A radiation detector sits in a thin aluminium tube on the end of a spacecraft's mast. Both ends of the tube must be closed, and the closures also serve as balance mass.

- Tube: 177.8 mm outside, 0.9 mm wall. Datum: its end face.
- Inside, the detector stops at least 30 mm short of the datum.
- The joint must let no light in.
- Mass: 330 to 400 g each, so that this mast's load matches those of the two other masts on the spinning craft.
- Launch at 8 g; after that, vacuum. The tube has no vent.
- Nothing limits the room outside the tube for the first 50 mm.
- Two a year.

Mass decides the section here, because a web 3 mm thick would already keep light out and hold the tube's air against vacuum, at 108 MPa where 6061-T6 yields at 276. Turned from 6061-T6, the cap has a solid web 5 mm thick, which alone weighs 121 cm3 x 2.7 = 327 g. With its rim and stem the piece comes to about 363 g, in the middle of the band.

The rim is 14 mm long overall and 175.64 mm across. That leaves 0.18 mm a side for black epoxy in the thin tube, and a 14 mm deep bond line that light does not pass. Behind the web the rim is turned down to a 2 mm wall, so metal sits in the web and not in the skirt.

The cap goes in 16 mm deep, with its face 2 mm below the tube's end, and stays at least 14 mm from the detector. A 12 mm stem stands 28 mm out of the tube. At 8 g the cap pulls on its bond with only 28 N. In vacuum the air shut in the tube pushes far harder: 0.101 MPa x 24,230 mm2 = 2.45 kN. Over 7,725 mm2 of bond that is 0.32 MPa in shear, where a structural epoxy holds over 10, and it bends the 5 mm web at 39 MPa.

The part in FreeCAD (millimetres):

```python
"""Gamma cap."""

import FreeCAD as App
import Part
from FreeCAD import Vector

TUBE_FIT = 0.18
GAMMA_D = 177.8
GAMMA_T = 0.9

d = GAMMA_D - 2 * (GAMMA_T + TUBE_FIT)
plug = Part.makeCylinder(d / 2, 14, Vector(0, 0, -16))
stem = Part.makeCylinder(12 / 2, 30, Vector(0, 0, -2))
hole = Part.makeCylinder((d - 4) / 2, 9 + 1, Vector(0, 0, -16 - 1))
part = plug.fuse(stem).cut(hole).removeSplitter()

result = part
Part.show(result)
```
